- Backbone of a robot's outer arm. Datum: elbow axis, z 0 at the cover's edge; tool axis x -450.
- Elbow: reducer below, 85 pilot, seat z -71, sixteen M4 on 77 from 11.25°; motor adapter above, 63 spigot, 118 face z -59, four M6 on 104 from -22.5°.
- Tool axis: 66 bearing from below, flange z -68, four M5 on 75 from 45°; nose cover, M4 at ±39.5.
- Nut plate, z 32, from tool axis: M5 at (-48, ±27), (70, ±53); dowels (46, ±52).
- Motor plates, M5 at ±34, ±50: x -240, z 25; x -136, z -8. Tensioners 53 toward tool.
- Panel supports: M5, x -68 ±9, y ±58, z 25.
- Cover: M4, x -421, -229, -37, z 18. Belt lid below: M4, x -228 ±50, y ±30.
- Link's top z -67, with a 144 opening round the elbow axis; its posts, 18 across, 15 high at (110, ±26.5) when straight, must stop it before 153.7°. Buffer ring on the stop: 26 bore, 38 outside, 9 long.
- 127 N m, 600°/s at most; 20 kg at tool.
- 1,500 yearly.

So many seats at different heights suit a casting. At 1,500 a year a permanent die for A356 is worth its cost, and milling touches only the seats.

The frame is a shallow tray with walls of about 10 mm and a 6 mm floor, drafted 2°. Most bosses grow out of ribs on the wall, so that belt pull goes into the side and not into a free post. The tensioner posts stand alone and get a rib along the pull. A 24 mm lip rises inside the cover and leaves it 1.5 mm of play.

At the elbow a 12 mm plate parts motor and reducer; the M4 heads are sunk 4.5 mm into it. The bearing's bore and the nut plate's dowel holes are cut in one set-up, because both nuts must run on one shaft.

The stop dog is cast on underneath. Its 34 mm collar meets a post at 153.3°, with 127 / 0.113 = 1.1 kN. Its tip, shaped to take a buffer ring, clears the link by 2 mm. The 1.1 kN is the drive's push, not a blow. At 600°/s the 20 kg alone carry 0.5 × 20 × (0.45 × 10.5)² = 223 J, and from the ring's first touch at 152.3° to 153.7° the dog moves only 2.8 mm: 223 / 0.0028 = 80 kN. About 13 mm up an 18 mm post that makes 80,000 × 13 / 573 = 1,800 MPa, more than its steel bears. So the stop holds a slow run but not one at full speed, and the controller must brake the arm before 152.3°.

CAD program (CadQuery, mm):

```python
"""Arm frame."""

import math
import cadquery as cq


def tan(degrees):
    return math.tan(math.radians(degrees))


def polar(radius, degrees):
    return radius * math.cos(math.radians(degrees)), radius * math.sin(math.radians(degrees))


def bolt_circle(diameter, count, start=0):
    return [polar(diameter / 2, start + 360 * k / count) for k in range(count)]


def centre_distance(belt, pitch):
    """Between the pulleys of an endless belt."""
    large, small = (belt[wheel] * pitch / math.tau for wheel in ("large", "small"))
    distance = belt["teeth"] * pitch / 2
    for _ in range(9):
        slant = math.asin((large - small) / distance)
        distance = (belt["teeth"] * pitch - math.pi * (large + small) - 2 * slant * (large - small)) / (2 * math.cos(slant))
    return distance


OUTER_LENGTH = 450
METRIC = {3: (0.5, 2.5, 3.4, 5.5, 2.5), 4: (0.7, 3.3, 4.5, 7, 3), 5: (0.8, 4.2, 5.5, 8.5, 4), 6: (1, 5, 6.6, 10, 5), 8: (1.25, 6.8, 9, 13, 6),
          10: (1.5, 8.5, 11, 16, 8), 12: (1.75, 10.2, 13.5, 18, 10)}
LEAD_IN = 0.5  # chamfer on pilots and their bores
THREAD = {4: 10, 5: 12}  # depth of blind threads in aluminium
DOWEL = 5
DOWEL_DEPTH = 9
LINK_Z = 436
LINK_WEB = 14
ARM_Z = 552
TOOL_X = -OUTER_LENGTH
ARM_NOSE, ARM_TAIL = (-516, 96), (86, 130)  # x of each end, and its radius
ARM_SIDE_FRONT, ARM_SIDE_REAR, ARM_FLANK = (-443, 65), (0, 76), 104  # the straight side, and the radius that follows it
FRAME_BOTTOM, FRAME_FLOOR, FRAME_LIP, FRAME_WALL = -50, -44, 24, 9
NOSE_BOSS, NOSE_BOSS_BOTTOM = 90, -68
ELBOW_BOSS, ELBOW_FLAT = 138, (226, 0.5)  # direction and depth of the flat on its side
COVER_WALL = 3
COVER_DRAFT = 1.2
COVER_PLAY = 1.5  # all round the frame's lip
COVER_SCREW_X = (-421, -229, -37)
COVER_SCREW_Z = 18
COVER_THREAD = 8.5
J2_UNIT = dict(pilot=85, height=40, inner_circle=77, screw=4, bore=63, adapter=118, adapter_circle=104, plate=12)
INNER_SCREWS = 16
RECESS = 2
ADAPTER_SCREW_ANGLE = 22.5
J2_SEAT = LINK_Z + LINK_WEB / 2 - RECESS + J2_UNIT["height"] - ARM_Z
ELBOW_BOSS_BOTTOM, ELBOW_WELL_FLOOR, ELBOW_WELL = J2_SEAT - RECESS, J2_SEAT + J2_UNIT["plate"], 124
ELBOW_DOG = (-113, 0)
ELBOW_STOP = dict(collar=34, root=6, peg=26, ring=38, length=9)  # cast with the frame
NUT_FIT = 66
NUT_CIRCLE = 75
NUT_SCREWS = bolt_circle(NUT_CIRCLE, 4, 45)
NOSE_COVER_SCREWS = [(-39.5, 0), (39.5, 0)]
BELT_PITCH = 5
LIFT_BELT = dict(teeth=116, large=40, small=24)
ROLL_BELT = dict(teeth=165, large=56, small=22)
LIFT_X, ROLL_X = TOOL_X + centre_distance(LIFT_BELT, BELT_PITCH), TOOL_X + centre_distance(ROLL_BELT, BELT_PITCH)
LIFT_PLATE_Z, ROLL_PLATE_Z, NUT_PLATE_Z, SUPPORT_Z = 25, -8, 32, 25
MOTOR_PLATE = (88, 114)
MOTOR_PLATE_SCREWS = [(x, y) for x in (-34, 34) for y in (-50, 50)]
ECCENTRIC = 18
NUT_POSTS = [(-48, -27), (70, -53), (70, 53), (-48, 27)]
NUT_DOWELS = [(46, -52), (46, 52)]
BELT_LID_X = -228
BELT_WINDOW = (56, 66)
BELT_LID_SCREWS = [(x, y) for x in (-50, 50) for y in (-30, 30)]
FLOOR_RIBS = [(-335, -40), (-170, -40), (-74, -16)]  # x and top
SUPPORT_X = -68
SUPPORT_FOOT_SCREWS = [(-9, 58), (9, 58)]


def level(z, down=False):
    """A plane at that height, on which holes go down; or up, if it looks down."""
    return cq.Plane(origin=(0, 0, z), xDir=(1, 0, 0), normal=(0, 0, -1 if down else 1))


def shifted(spots, u=0, v=0):
    return [(a + u, b + v) for a, b in spots]


def cone(spots, low, high, diameter, draft):
    """A drafted boss, with that diameter at its top."""
    foot = diameter / 2 + (high - low) * tan(draft)
    return cq.Compound.makeCompound(
        [cq.Solid.makeCone(foot, diameter / 2, high - low, cq.Vector(x, y, low), cq.Vector(0, 0, 1)) for x, y in spots]
    )


def slot_rib(x, y, low, top, length, width, draft, turn=0):
    """A drafted rib with round ends, with that width at its top and that length between the centres of its ends."""
    foot = width + 2 * (top - low) * tan(draft)
    return (
        cq.Workplane(origin=(x, y, low))
        .slot2D(length + foot, foot, turn)
        .workplane(offset=top - low)
        .slot2D(length + width, width, turn)
        .loft(ruled=True)
    )


def rounded_block(x, y, low, high, length, width, radius, growth):
    """With that size at its bottom, and wider by the growth all round at its top."""
    bottom = cq.Sketch().rect(length, width).vertices().fillet(radius)
    top = cq.Sketch().rect(length + 2 * growth, width + 2 * growth).vertices().fillet(radius + growth)
    return (
        cq.Workplane(origin=(x, y, low))
        .placeSketch(bottom, top.moved(cq.Location(cq.Vector(0, 0, high - low))))
        .loft(ruled=True)
    )


def sink(plane, spots, *profile):
    """Holes of that profile (radius, depth) into the face on the plane."""
    cutter = (
        cq.Workplane("XZ")
        .polyline([(0, 0), *[(r, -depth) for r, depth in profile]])
        .close()
        .revolve(360, (0, 0, 0), (0, 1, 0))
        .val()
    )
    return cq.Compound.makeCompound([cutter.moved(plane.location * cq.Location(cq.Vector(u, v, 0))) for u, v in spots])


def tapped(plane, spots, size, thread):
    """Blind threads, drilled three pitches deeper."""
    core, depth = METRIC[size][1] / 2, thread + 3 * METRIC[size][0]
    return sink(plane, spots, (size / 2, 0), (size / 2, thread), (core, thread), (core, depth), (0, depth + core * tan(20)))


def drilled(plane, spots, diameter, depth):
    return sink(plane, spots, (diameter / 2, 0), (diameter / 2, depth), (0, depth))


def dowel_holes(plane, spots, depth):
    return sink(plane, spots, (DOWEL / 2 + 0.3, 0), (DOWEL / 2, 0.3), (DOWEL / 2, depth), (DOWEL / 2 - 0.1, depth), (DOWEL / 2 - 0.1, depth + 1), (0, depth + 1.9))


def counterbored(plane, spots, size, head_depth, depth):
    clear, head = METRIC[size][2] / 2, METRIC[size][3] / 2 + 0.5
    return sink(plane, spots, (head, 0), (head, head_depth), (clear, head_depth), (clear, depth), (0, depth))


def seat(plane, diameter, depth, x=0):
    """A pilot bore with its lead-in."""
    return sink(plane, [(x, 0)], (diameter / 2 + LEAD_IN, 0), (diameter / 2, LEAD_IN), (diameter / 2, depth), (0, depth))


def flipped(point):
    return point[0], -point[1]


ARM_TAPER = math.degrees(math.atan2(ARM_SIDE_REAR[1] - ARM_SIDE_FRONT[1], ARM_SIDE_REAR[0] - ARM_SIDE_FRONT[0]))


def arm_half_width(x):
    return ARM_SIDE_REAR[1] + (x - ARM_SIDE_REAR[0]) * tan(ARM_TAPER)


def arm_outline(inset, z):
    """Tapering sides that run into flank arcs, with a crease to the arc at each end."""
    outward, flank, ends = cq.Vector(*polar(1, 90 + ARM_TAPER)), ARM_FLANK - inset, []
    for way, (tip, radius), side in ((-1, ARM_NOSE, ARM_SIDE_FRONT), (1, ARM_TAIL, ARM_SIDE_REAR)):
        end_centre, flank_centre = cq.Vector(tip - way * radius, 0), cq.Vector(*side) - outward * ARM_FLANK
        between, end = flank_centre - end_centre, radius - inset
        along = (end**2 - flank**2 + between.Length**2) / (2 * between.Length)
        foot = end_centre + between.normalized() * along
        square = cq.Vector(-between.y, between.x).normalized() * math.sqrt(end**2 - along**2)
        crease, tangent = max(foot + square, foot - square, key=lambda p: way * p.x), flank_centre + outward * flank
        middle = flank_centre + ((tangent + crease) * 0.5 - flank_centre).normalized() * flank
        ends.append([(p.x, p.y) for p in (tangent, middle, crease)] + [(tip - way * inset, 0)])
    (nose_side, nose_flank, nose_crease, nose_tip), (tail_side, tail_flank, tail_crease, tail_tip) = ends
    return (
        cq.Workplane(origin=(0, 0, z))
        .moveTo(*nose_side)
        .lineTo(*tail_side)
        .threePointArc(tail_flank, tail_crease)
        .threePointArc(tail_tip, flipped(tail_crease))
        .threePointArc(flipped(tail_flank), flipped(tail_side))
        .lineTo(*flipped(nose_side))
        .threePointArc(flipped(nose_flank), flipped(nose_crease))
        .threePointArc(nose_tip, nose_crease)
        .threePointArc(nose_flank, nose_side)
        .close()
        .val()
    )


def arm_loft(*sections):
    """Between outlines of the arm, each given by its inset and z."""
    return cq.Workplane(obj=cq.Solid.makeLoft([arm_outline(inset, z) for inset, z in sections], True))


def frame_body():
    """The band under the cover, with the lip that the cover slips over."""
    gap = COVER_WALL + COVER_PLAY
    band = arm_loft((-FRAME_BOTTOM * tan(2), FRAME_BOTTOM), (0, 0))
    return band.union(arm_loft((gap, 0), (gap + FRAME_LIP * tan(2), FRAME_LIP)))


def inner_screws(unit):
    return bolt_circle(unit["inner_circle"], INNER_SCREWS, 180 / INNER_SCREWS)


def adapter_screws(unit, hand=1):
    """Between the motor's corners and its plugs."""
    return bolt_circle(unit["adapter_circle"], 4, ADAPTER_SCREW_ANGLE * hand)


NUT_POST_SPOTS, BELT_LID_SPOTS = shifted(NUT_POSTS, TOOL_X), shifted(BELT_LID_SCREWS, BELT_LID_X)
LIFT_PLATE_SPOTS, ROLL_PLATE_SPOTS = shifted(MOTOR_PLATE_SCREWS, LIFT_X), shifted(MOTOR_PLATE_SCREWS, ROLL_X)
SUPPORT_SPOTS = [(SUPPORT_X + x, side * y) for side in (-1, 1) for x, y in SUPPORT_FOOT_SCREWS]
NUT_DOWEL_SPOTS = shifted(NUT_DOWELS, TOOL_X)
ECCENTRIC_POSTS = [([(x - (MOTOR_PLATE[0] + ECCENTRIC) / 2, 0)], top, 13) for x, top in ((LIFT_X, LIFT_PLATE_Z), (ROLL_X, ROLL_PLATE_Z))]  # places, top, diameter
WALL_BOSSES, DOWEL_BOSSES = [(NUT_POST_SPOTS, NUT_PLATE_Z, 11), (LIFT_PLATE_SPOTS, LIFT_PLATE_Z, 13), (ROLL_PLATE_SPOTS, ROLL_PLATE_Z, 13)], (NUT_DOWEL_SPOTS, NUT_PLATE_Z, 11)
TAPPED_BOSSES = [*WALL_BOSSES, (SUPPORT_SPOTS, SUPPORT_Z, 11), *ECCENTRIC_POSTS]
FRAME_BOSSES = [*TAPPED_BOSSES, DOWEL_BOSSES]
DOG_SHOULDER = FRAME_BOTTOM - ELBOW_STOP["root"]
DOG_TIP = DOG_SHOULDER - ELBOW_STOP["length"]


def cover_screw_planes(inset=0):
    """On the skirt, square to its taper and draft."""
    planes = []
    for side in (-1, 1):
        outward = cq.Vector(-tan(ARM_TAPER), side, tan(COVER_DRAFT)).normalized()
        for x in COVER_SCREW_X:
            skirt = cq.Vector(x, side * (arm_half_width(x) - COVER_SCREW_Z * tan(COVER_DRAFT)), COVER_SCREW_Z)
            planes.append(cq.Plane(origin=skirt - outward * inset, xDir=cq.Vector(0, 0, 1).cross(outward), normal=outward))
    return planes


def frame_room():
    """Inside the frame, down to its floor and into the well of the elbow motor. Each boss stands on a rib or pad of the wall, save the two tensioner posts."""
    depth = FRAME_LIP - FRAME_FLOOR
    low = FRAME_FLOOR - 1
    ribs = [(spot, min(top - 3, FRAME_LIP - 1), diameter + 1.5, 140 if spot[0] < TOOL_X else 90) for spots, top, diameter in (*WALL_BOSSES, DOWEL_BOSSES) for spot in spots]
    ribs += [((x, side * (arm_half_width(x) - 11)), FRAME_LIP - 1, 10, 90) for x in COVER_SCREW_X for side in (-1, 1)]
    room = arm_loft((FRAME_WALL + depth * tan(2), FRAME_FLOOR), (FRAME_WALL, FRAME_LIP)).faces("<Z").edges().fillet(2.5)
    for (x, y), top, width, turn in ribs:
        outward = math.copysign(turn, y)
        u, v = polar(12, outward)
        room = room.cut(slot_rib(x + u, y + v, low, top, 24, width, 1.2, outward))
    growth = depth * tan(1.2)
    for side in (-1, 1):  # one pad under both screws of a support
        y = side * (SUPPORT_FOOT_SCREWS[0][1] + 8)
        room = room.cut(rounded_block(SUPPORT_X, y, low, FRAME_LIP - 1, 31 + 2 * growth, 29 + 2 * growth, 6.5 + growth, -growth))
    for x, top in FLOOR_RIBS:
        foot = 2.5 + (top - low) * tan(2)
        rib = cq.Workplane("XZ").polyline([(x - foot, low), (x + foot, low), (x + 2.5, top), (x - 2.5, top)]).close().extrude(85, both=True)
        room = room.cut(rib)
    for ((x, y),), top, diameter in ECCENTRIC_POSTS:  # each with a rib along the belt's pull
        room = room.cut(cone([(x, y)], low, top - 3, diameter + 1.5, 1.2))
        room = room.cut(slot_rib(x + 9, y, low, top - 12, 18, 6, 1.2))
    return (
        room.cut(cone([ELBOW_DOG], low, FRAME_FLOOR + 2, ELBOW_STOP["collar"], 10))
        .union(cone([(0, 0)], ELBOW_WELL_FLOOR + 1, FRAME_FLOOR + 1, ELBOW_WELL, -2))
        .union(rounded_block(BELT_LID_X, 0, FRAME_BOTTOM, FRAME_FLOOR + 1, *BELT_WINDOW, 10, (FRAME_FLOOR - FRAME_BOTTOM + 1) * tan(4)))
    )


def frame_outside():
    """With the bosses under the tool shaft and the elbow, and the J2 dog."""
    flat = (
        cq.Location(cq.Vector(0, 0, 0), cq.Vector(0, 0, 1), ELBOW_FLAT[0])
        * cq.Location(cq.Vector((ELBOW_BOSS + 1) / 2 - ELBOW_FLAT[1], 0, FRAME_BOTTOM))
        * cq.Location(cq.Vector(0, 0, 0), cq.Vector(0, 1, 0), 2)
    )
    elbow_boss = cq.Workplane(obj=cone([(0, 0)], ELBOW_BOSS_BOTTOM, FRAME_BOTTOM, ELBOW_BOSS + 1, -2)).cut(
        cq.Workplane(origin=(2.5, 0, -17.5)).box(5, 40, 45).val().moved(flat)
    )
    return (
        frame_body()
        .union(elbow_boss)
        .union(cone([(TOOL_X, 0)], NOSE_BOSS_BOTTOM, FRAME_BOTTOM, NOSE_BOSS + 1, -2))
        .union(cone([ELBOW_DOG], DOG_TIP, FRAME_BOTTOM, ELBOW_STOP["collar"], -2))
    )


def frame_casting():
    """The frame before its holes."""
    casting = frame_outside().cut(frame_room())
    for spots, top, diameter in FRAME_BOSSES:
        casting = casting.union(cone(spots, min(top - 3, FRAME_LIP - 1) - 1, top, diameter, 2))
    for plane in cover_screw_planes(COVER_WALL):  # pads that the skirt is screwed onto, in runs from the shoulder
        casting = casting.union(skirt_pad(plane))
    return casting


def skirt_pad(plane):
    return (
        cq.Workplane(plane)
        .polyline([(-6, -COVER_SCREW_Z - 1), (6, -COVER_SCREW_Z - 1), (5, 5), (-5, 5)])
        .close()
        .extrude(-(COVER_PLAY + 2.5))
    )


def ring(inside, outside, height):
    """A plain ring; it cuts the room for the buffer round the dog's tip."""
    return cq.Workplane("XY").circle(outside / 2).circle(inside / 2).extrude(height)


well, nose, elbow = level(ELBOW_WELL_FLOOR), level(NOSE_BOSS_BOTTOM, down=True), level(ELBOW_BOSS_BOTTOM, down=True)
frame = (
    frame_casting()
    .cut(cq.Workplane(well).circle((J2_UNIT["adapter"] + 2) / 2).extrude(2))
    .cut(seat(well, J2_UNIT["bore"], J2_UNIT["plate"]))
    .cut(seat(elbow, J2_UNIT["pilot"], RECESS))
    .cut(counterbored(well, inner_screws(J2_UNIT), J2_UNIT["screw"], J2_UNIT["screw"] + 0.5, J2_UNIT["plate"]))
    .cut(drilled(well, adapter_screws(J2_UNIT, -1), 6, J2_UNIT["plate"] + RECESS))
    .cut(seat(nose, NUT_FIT, FRAME_FLOOR - NOSE_BOSS_BOTTOM, TOOL_X))
    .cut(tapped(nose, shifted(NUT_SCREWS, TOOL_X), 5, THREAD[5]))
    .cut(tapped(nose, shifted(NOSE_COVER_SCREWS, TOOL_X), 4, THREAD[4]))
)
for spots, top, _ in TAPPED_BOSSES:
    frame = frame.cut(tapped(level(top), spots, 5, THREAD[5]))
frame = (
    frame.cut(dowel_holes(level(NUT_PLATE_Z), NUT_DOWEL_SPOTS, DOWEL_DEPTH))
    .cut(ring(ELBOW_STOP["peg"], ELBOW_STOP["ring"], ELBOW_STOP["length"]).translate((*ELBOW_DOG, DOG_TIP)))
    .cut(drilled(level(FRAME_BOTTOM, down=True), BELT_LID_SPOTS, 4, FRAME_FLOOR - FRAME_BOTTOM))
    .cut(drilled(level(DOG_TIP, down=True), [ELBOW_DOG], METRIC[8][2], FRAME_FLOOR + 2 - DOG_TIP))  # for the fixture
)
for plane in cover_screw_planes(COVER_WALL):
    frame = frame.cut(tapped(plane, [(0, 0)], 4, COVER_THREAD))

result = frame
```
